Where a motor's two windings cross outside the core, their enamel must not be the only insulation. We need a separator for each end. One winding is on 220 V; the other is fed through a capacitor rated at 450 V.

All distances run outward from the core's end face. The auxiliary end turns reach a radius of 54 mm, from 16 to 30 mm out. The main end turns begin at a radius of 54.5 mm, from 3.5 to 30 mm out.

Auxiliary coil sides leave the core in two groups, at top and bottom. Each group spans 54° and reaches a radius of 53.6 mm, in slot liners that stand out 3 mm. The main coil sides cross outward between 4.5 and 14.5 mm; the nearest start 34° from vertical. Separate film sheets insulate the ends of the main coil sides from the auxiliary end turns, which lie just beyond them.

The separator is fitted by hand during winding, then varnished with the coils. With two per motor, that makes 40,000 a year.

Only 0.5 mm lies between the two sets of end turns, so the separator has to be thin and insulating. I cut it from 0.35 mm polyester film on a steel-rule die and curl the flat strip into a band.

The band covers the end turns from 15 to 30 mm out. It can't start nearer the core, because the main coil sides cross its radius there. The auxiliary coil sides still need cover in that stretch, so two tongues reach back toward the core at top and bottom. Each spans 64°: 5° more than the coils on either side, and 2° short of the nearest main coil. They stop 1 mm from the core and so lap the slot liners by 2 mm.

The band's ends meet with a 0.5 mm seam. Lapped ends would be 0.7 mm thick and wouldn't fit the gap. Left open, the seam would have no film between the windings, only enamel and varnish, which the brief forbids. So the winder covers it over its full 15 mm length with 0.06 mm polyester tape, 15 mm wide, stuck on from inside once the band is in place and before the auxiliary coils go in. The tape laps each end by 7 mm. Film and tape make 0.41 mm, which fits.

The model, in build123d:

```python
"""Phase paper. A band between the two windings' end turns; its tongues cover the auxiliary coil sides, and lap their liners. x = 0 on the core's face."""

from build123d import *

TURNS_L, AUX_TURNS, MAIN_TURNS = 30, (16, 41, 54), (3.5, 54.5, 63.5)
PAPER_X, PAPER_R, PAPER_T, PAPER_GAP = AUX_TURNS[0] - 1, MAIN_TURNS[1] - 0.02, 0.35, 0.5


def outline(points):
    """A polygon; a third number rounds that corner."""
    with BuildSketch() as s:
        with BuildLine():
            Polyline([p[:2] for p in points], close=True)
        make_face()
        for p in points:
            if len(p) > 2:
                fillet(s.vertices().sort_by_distance((*p[:2], 0))[0], p[2])
    return s.face()


def sector(r0, r1, x0, x1, middle, angle):
    """A part of a ring about X."""
    with BuildPart() as p:
        with BuildSketch():
            add(outline([(x0, r0), (x1, r0), (x1, r1), (x0, r1)]))
        revolve(axis=Axis.X, revolution_arc=angle)
    return Rot(middle - angle / 2, 0, 0) * p.part


with BuildPart() as p:
    add(sector(PAPER_R - PAPER_T, PAPER_R, PAPER_X, TURNS_L, 180, 360 - PAPER_GAP))  # the seam is taped from inside during winding
    add([sector(PAPER_R - PAPER_T, PAPER_R, 1, PAPER_X, middle, 64) for middle in (90, 270)])

result = p.part
```
